- Head of a 1,680 mm double doorway in a substation's side wall. Positions in mm from the doorway's middle, the wall's outer face and the lintel's underside.
- It fits between a corner post and a pier, whose stop lips reach 32 into the doorway, 42 to 44.5 behind the face.
- The roof rests 103 up. Two M10 bolts go up into it from inside, at ±590, 25 behind the face.
- One roof truss bears near the middle with 3.4 kN (2.5 kPa of snow and the roof's weight).
- Door pivots of 9.8 at ±823, 13 behind the face, run in bosses on the upper side.
- The doors' seals press inward 42 behind the face, from 17 to 31 below the underside.
- Ten cladding boards are screwed from inside, 41 up, at ±146, ±283, ±420, ±557 and ±694.
- Outdoors; laps can't be painted. 200 a year.

Roof bolts, board screws and pivot bosses all have to be reached from inside. I therefore fold the lintel as a channel that is open toward the room, from 2.5 mm galvanised sheet, which also guards the laps that paint misses.

The top flange is 39.5 mm deep. A bolt 25 mm in has 14.5 mm to the edge, enough for its flange of 22.3 mm. Below, the sheet runs 42 mm inward and then turns down 32 mm as a stop, so that the seal, which ends 31 mm down, bears on it fully.

At both ends the stop is cut back by 33.2 mm. It clears the posts' 32 mm lips by 1.2 mm, a gap that weld can fill.

The truss bends the section with 3,400 × 1,680/4/14,200 = about 100 MPa.

The pivot holes are 10.5 mm. They are drilled after folding, so that errors in the bends don't shift the door's axis.

The model, in OpenSCAD:

```openscad
// LV lintel.

$fn = 96;

CLEAR_M10 = 11;
SCREW_HOLE = 4.5;
WALL_H = 2150;
BASE_H = 120;
FLOOR_T = 3;
FLOOR_Z = BASE_H + FLOOR_T;
EAVES_Z = FLOOR_Z + WALL_H;
FRAME_T = 2.5;
REBATE = 42;
STOP_LIP = 32;
LINTEL_Z = 2170;
LIP_GAP = 1.2;  // between the stop lips of post and sill or lintel; it is welded over and ground flush
LV_DOORWAY = 1680;
LEAF_GAP = 4;
PIVOT_IN = 13;
PIVOT_HOLE = 10.5;
SIDE_FIELD = [5, 137];  // count and pitch of the slat screws
TOP_SLAT_Z = [LINTEL_Z, 2252];
ROOF_BOLT_IN = 25;
ROOF_BOLT_SPAN = 1180;

doorway = LV_DOORWAY;
height = EAVES_Z - LINTEL_Z;
pivot_x = doorway / 2 - LEAF_GAP - PIVOT_IN;

// Evenly spaced places about a middle.
function row(count, pitch, middle = 0) =
    [for (k = [0 : count - 1]) middle + (k - (count - 1) / 2) * pitch];

function both(half) = [-half, half];

function unit(v) = v / norm(v);
function left(v) = [-v.y, v.x];

// One face of a sheet with square bends, at a distance side to the left of the points.
function sheet_face(points, t, r, side) =
    let (
        last = len(points) - 1,
        ways = [for (i = [0 : last - 1]) unit(points[i + 1] - points[i])],
        steps = $fn / 4
    )
    [
        points[0] + left(ways[0]) * side,
        for (i = [1 : last - 1])
            let (
                before = ways[i - 1],
                after = ways[i],
                turn = sign(cross(before, after)),
                reach = turn > 0 ? r + t : r,
                centre = points[i] + (after - before) * reach
            )
            for (k = [0 : steps])
                let (way = before * cos(90 * k / steps) + after * sin(90 * k / steps))
                centre - left(way) * (turn * reach - side),
        points[last] + left(ways[last - 1]) * side
    ];

// Section of sheet folded along the points, with the metal to their left and the inside radius t.
module folded(points, t) {
    back = sheet_face(points, t, t, t);
    polygon(concat(
        sheet_face(points, t, t, 0),
        [for (i = [len(back) - 1 : -1 : 0]) back[i]]
    ));
}

// Round holes along z, each centred on its point.
module holes(points, d, length = 20) {
    for (p = points)
        translate(p)
            cylinder(d = d, h = length, center = true);
}

// A sill or lintel whose face toward the leaves lies on z = 0.
module doorway_member(doorway, section) {
    difference() {
        rotate([90, 0, 90])
            linear_extrude(doorway, center = true)
                folded(section, FRAME_T);

        // clears the posts' lips
        for (x = both(doorway / 2))
            translate([x, REBATE + FRAME_T, 0])
                cube([2 * (STOP_LIP + LIP_GAP), 2 * (2 * FRAME_T + LIP_GAP), 3 * STOP_LIP], center = true);

        holes([for (x = both(pivot_x)) [x, PIVOT_IN, 0]], PIVOT_HOLE);
    }
}

module top_slat_screws(field) {
    for (x = row(field[0], field[1]))
        translate([x, 0, (TOP_SLAT_Z[0] + TOP_SLAT_Z[1]) / 2])
            rotate([90, 0, 0])
                cylinder(d = SCREW_HOLE, h = 20, center = true);
}

difference() {
    doorway_member(doorway, [
        [REBATE - FRAME_T, height],
        [0, height],
        [0, 0],
        [REBATE, 0],
        [REBATE, -STOP_LIP]
    ]);

    for (x = both(doorway / 4))
        translate([x, 0, -LINTEL_Z])
            top_slat_screws(SIDE_FIELD);

    holes([for (x = both(ROOF_BOLT_SPAN / 2)) [x, ROOF_BOLT_IN, height]], CLEAR_M10);
}
```
